Clamp rings on glass laboratory vessels come in two halves, and a small plate across each joint keeps the halves together when a ring is lifted off. Measured from the plate's centre, the rings offer M3 threads 6.5 mm to either side of the joint, 6.35 mm deep or more. The ring's edge runs 8.5 mm outside the line of the screws, curved to a radius of 92 mm on the smallest ring, and there is at least 13.5 mm of ring on the inner side. The heaviest half weighs 0.55 kg, with its centre of mass 61 mm from the joint, and hangs from two such plates. Gloved hands wipe over them, and steam at 121 °C reaches them. One size should serve all rings, 2,400 a year.

One flat piece for every ring keeps this to a single laser-cut blank: 316L, 3.04 mm thick, 13 × 26 mm with 1 mm corners.

On the smallest ring its outer corners still lie about 1 mm inside the edge, so nothing sticks out to catch a glove. For the same reason the two holes are countersunk. They are 3.4 mm, opened to 6.8 mm, and an M3 head sits just below the surface. The countersink takes 1.7 mm of the thickness and leaves 1.3 mm of straight hole under the head.

Strength is no issue. The hanging half bends each plate with 5.4 N × 61 mm / 2 = 165 N mm. Even across a countersunk hole, (13 − 6.8) × 3.04² / 6 = 9.5 mm³ then sees only 17 MPa.

The holes are drilled and countersunk in a jig after cutting. Tumbling takes the edges off before passivating.

The part in build123d (millimetres):

```python
"""Link plate."""

from math import radians, tan
from build123d import *

X = (1, 0, 0)
Y = (0, 1, 0)
Z = (0, 0, 1)
NZ = (0, 0, -1)
LINK_T = 3.04
LINK_PITCH = 13


def facing(at, way, across=None):
    """The place whose z axis points along way."""
    return Plane(origin=at, x_dir=across or (Y if abs(way[0]) > 0.99 else X if abs(way[0]) < 0.01 else Z), z_dir=way).location


def outline(*points, blend=fillet):
    """A face from corners (u, v) or (u, v, radius)."""
    with BuildSketch() as shape:
        Polygon(*[p[:2] for p in points], align=None)
        for u, v, size in (p for p in points if len(p) == 3 and p[2]):
            blend(shape.vertices().sort_by_distance((u, v, 0))[0], size)
    return shape.sketch


def hole(at, way, d, depth, **more):
    """A drilled hole; flat: a flat floor, ream: a fit, sink: the diameter of a countersink."""
    return dict(at=at, way=way, d=d, depth=depth, **more)


def drilled(holes):
    cuts = []
    for h in holes:
        r, depth = h["d"] / 2, h["depth"]
        side = [(r, depth), (0, depth + (0 if h.get("flat") else r / tan(radians(59))))]
        if "thread" in h:
            major, length = h["thread"][0] / 2, h["length"]
            side = [(major, 0), (major, length), (r, length), *side]
        else:
            side = [(h["sink"] / 2, 0), (r, h["sink"] / 2 - r), *side] if "sink" in h else [(r, 0), *side]
        cuts.append(facing(h["at"], h["way"]) * Solid.revolve((Plane.XZ * outline((0, 0), *side)).face(), 360, Axis.Z))
    add(cuts, mode=Mode.SUBTRACT)


SINK = 6.8  # takes an M3 countersunk head
LINK_HOLES = [hole((0, s * LINK_PITCH / 2, LINK_T), NZ, 3.4, 4, sink=SINK) for s in (-1, 1)]

with BuildPart() as link:
    with BuildSketch():
        RectangleRounded(13, 2 * LINK_PITCH, 1)
    extrude(amount=LINK_T)
    drilled(LINK_HOLES)

result = link.part
```
